An alarm clock's seconds are shown by a hand that sweeps without a tick, driven by a movement with very little torque.

- The hand is carried by a small plastic cap on the same axis. The cap's dome, 5.8 mm across, lies on the hand's face. Its neck, 3.4 mm in diameter, passes through the hand and is then spread behind it to 4 mm.
- The minute hand's face lies 2.6 mm behind this hand's face and reaches 36.5 mm from the axis. The second hand should reach a little further.
- A wall stands 41 mm from the axis.
- Nothing of the hub may show round the dome.
- Colour: brass, to match the other hands. Use: indoors, behind a window.
- 50,000 are needed a year.

With so little torque, the hand should be light. I stamp it from 0.3 mm aluminium, 5052-H32, and anodise it brass colour. The long arm weighs 37.5 x 1 x 0.3 mm x 2.68 mg/mm³, or 0.03 g; real brass would weigh three times as much.

The pointer is 1 mm wide and reaches 37.5 mm, which is 1 mm past the minute hand and 3.5 mm short of the wall. An 8 mm tail runs the other way. The back of the hand clears the minute hand by 2.3 mm.

The hub is 5.4 mm across, so the 5.8 mm dome hides it. Its 3.5 mm hole leaves 0.05 mm round the neck for easy fitting, and the spread neck then overlaps the hole's edge by 0.25 mm all round. Small fillets join pointer and hub.

The model, in FreeCAD:

```python
"""Second hand."""

import FreeCAD as App
import Part
from FreeCAD import Vector

HAND_T = 0.3
HUB_BLEND = 0.3
SECOND_L = 37.5
SECOND_TAIL = 8
SECOND_W = 1
SECOND_HUB = 5.4
NECK_HOLE = 3.5

hub = Part.makeCylinder(SECOND_HUB / 2, HAND_T, Vector(0, 0, -HAND_T))
# Turn the seam to +Y, where the hand covers it
hub.rotate(Vector(0, 0, 0), Vector(0, 0, 1), 90)

r = SECOND_W / 2
tip = SECOND_L - r
tail = -SECOND_TAIL + r
outline = [
    Part.LineSegment(Vector(r, tail, 0), Vector(r, tip, 0)),
    Part.Arc(Vector(r, tip, 0), Vector(0, SECOND_L, 0), Vector(-r, tip, 0)),
    Part.LineSegment(Vector(-r, tip, 0), Vector(-r, tail, 0)),
    Part.Arc(Vector(-r, tail, 0), Vector(0, -SECOND_TAIL, 0), Vector(r, tail, 0)),
]
wire = Part.Wire([segment.toShape() for segment in outline])
hand = Part.Face(wire).extrude(Vector(0, 0, -HAND_T))
hand = hand.fuse(hub).removeSplitter()

# Upright edges where the hand meets the hub
corners = [
    e
    for e in hand.Edges
    if e.BoundBox.ZLength > HAND_T / 2
    and abs(e.CenterOfMass.x) < SECOND_W
    and abs(e.CenterOfMass.y) < SECOND_HUB / 2
]
hand = hand.makeFillet(HUB_BLEND, corners)

hole = Part.makeCylinder(NECK_HOLE / 2, 3 * HAND_T, Vector(0, 0, -2 * HAND_T))
result = hand.cut(hole)
Part.show(result)
```
